People push and steer a 1.8 m disinfection tower by this bar, with one hand or two. It lies level across the tower and is held at its middle by a clamp, 40 mm wide and with a 30 mm bore.

Each end takes a snap-in plastic plug. The plug has a 30 mm head, 5 thick, and a 27.5 mm spigot, 20 long, with a 12 mm hole right through its middle. A barb of 28.1 mm at the spigot's tip has its square back 18.5 mm from the head. The plugs must not come out by hand.

With both heads on, the bar must not reach past the tower's base, which is 388 mm wide. Leave at least 120 mm for a hand on each side of the clamp.

Loads: 250 N down at 120 mm from the middle, and 100 N level at the middle. It is handled all day and wiped with disinfectant. 300 a year.

Hands and disinfectant ask for a bare metal that won't flake, so the bar is stainless 304 tube. The clamp sets its outside at 30 mm.

A length of 348 makes 358 with the plugs, inside the base's 388. It leaves 154 mm for a hand on each side of the clamp.

The wall is 1.5 mm. The load at 120 mm acts 100 mm from the clamp's face, and 250 × 100 / 912 mm³ gives 27 MPa, so a thicker tube would only add mass.

The tube is sawn, then each end is bored on the lathe to 27.5, 21 deep, for the plug's spigot. A groove of 28.3, from 18.4 to 20.4 mm deep, takes the barb with 0.1 mm of play behind its square back. The wall there is down to 0.85 mm, but the groove lies outside the loaded length.

CAD program (CadQuery, mm):

```python
"""Crossbar, drawn upright: z runs along the bar, from its middle."""

import cadquery as cq

BAR_D = 30
BAR_T = 1.5
BAR_L = 348
PLUG_SEAT, PLUG_L = (27.5, 21), 20  # bored in each end of the bar
BARB, BARB_L, BARB_GROOVE = 0.3, 1.5, 2  # height and length of the plug's barb, and width of the bar's groove for it
PLUG_GROOVE = (PLUG_SEAT[0] + 2 * BARB + 0.2, PLUG_L - BARB_L - 0.1 + BARB_GROOVE)  # diameter, and depth of its far flank

bar = (
    cq.Workplane("XY")
    .circle(BAR_D / 2)
    .circle(BAR_D / 2 - BAR_T)
    .extrude(BAR_L / 2, both=True)
)

seat = (
    cq.Workplane("XY", origin=(0, 0, BAR_L / 2))
    .circle(PLUG_SEAT[0] / 2)
    .extrude(-PLUG_SEAT[1])
)
groove = (
    cq.Workplane("XY", origin=(0, 0, BAR_L / 2 - PLUG_GROOVE[1]))
    .circle(PLUG_GROOVE[0] / 2)
    .extrude(BARB_GROOVE)
)
socket = seat.union(groove)

result = bar.cut(socket).cut(socket.mirror("XY"))
```
